The handle of a car charging connector consists of two half shells. At the cable's end something must hold them together and carry the rubber boot that guards the cable. z runs outward from the handle's end face.

- Handle end: 51.4 mm across. A spigot, 47 mm across and 3.8 mm long, is formed partly by each shell, with a 48 mm bead at z 2.2 to 2.6.
- Rubber boot: body 20.6 mm across between an inner flange (21.8 mm) at z 4 and an outer flange (26 mm) at z 14.5. It snaps in before the cable is threaded.
- The cable's pull is taken inside the handle; only its sideways bending reaches this part.
- Goes on last, along the cable, and stays on for life; sealant may be used.
- Flush with the handle, no sharp edges, rainproof.
- 20,000 a year.

A ring that closes over both parts of the spigot ties the shells together without screws, so this is a cup with a neck. PC-ABS, flame retardant, is stiff but stretches enough to snap on, and it is injection moulded.

The cup's mouth is 47.2 mm across and must pass the 48 mm bead. That stretches it by 0.8/47.2 = 1.7 %, once. Behind the mouth a groove takes the bead. The floor's inside lies at z 4, 0.2 mm beyond the spigot, so the rim closes on the handle's end face and leaves no step. The mouth clears the spigot by 0.1 mm a side, and the snap alone doesn't keep rain out: a bead of neutral-cure silicone sealant goes all round the foot of the spigot before the cap is pushed on.

The floor is 2 mm thick. From it a neck rises to z 14.5, with a bore of 20.0 to 20.3 mm that squeezes the boot's body along its whole length. The boot's two flanges lock over the ends of the neck.

A bent cable levers on that neck, so six ribs, 2.3 mm thick, brace it against the floor. The outer edge is rounded for the hand. The ribs stand exposed too, and square edges on them would miss the brief, so these are rounded by 0.5 mm.

The part in CadQuery (millimetres):

```python
"""Tail cap."""

import cadquery as cq

TAIL_R = 25.7
SPIGOT_R = 23.5
BEAD_R = 24
TAIL_CAP_H = 6
TAIL_NECK_H = 14.5


def turned(profile):
    """A body about z from (r, z) corners."""
    return cq.Workplane("XZ").polyline(profile).close().revolve(360, (0, 0, 0), (0, 1, 0))


cap = turned([(SPIGOT_R + 0.1, 0), (TAIL_R, 0), (TAIL_R - 0.1, TAIL_CAP_H), (12.7, TAIL_CAP_H), (12.4, TAIL_NECK_H), (10, TAIL_NECK_H), (10.15, 4),
              (BEAD_R, 4), (BEAD_R + 0.05, 2.15), (SPIGOT_R + 0.1, 1.95)])
cap = cap.edges("%CIRCLE").edges(cq.selectors.RadiusNthSelector(-2)).fillet(1)  # upper rim
cap = cap.edges("%CIRCLE").edges(cq.selectors.RadiusNthSelector(-1)).fillet(0.4)  # lower rim

cone = turned([(0, TAIL_CAP_H), (19, TAIL_CAP_H), (13.6, TAIL_NECK_H), (0, TAIL_NECK_H)])
ribs = (
    cq.Workplane("XY", origin=(0, 0, TAIL_CAP_H))
    .polarArray(15.5, 30, 360, 6)
    .rect(8, 2.3)
    .extrude(5.5, taper=1)
    .intersect(cone)
    .edges("not <Z")  # all but the feet; the inner ends are buried in the neck
    .fillet(0.5)
)

result = cap.union(ribs)
```
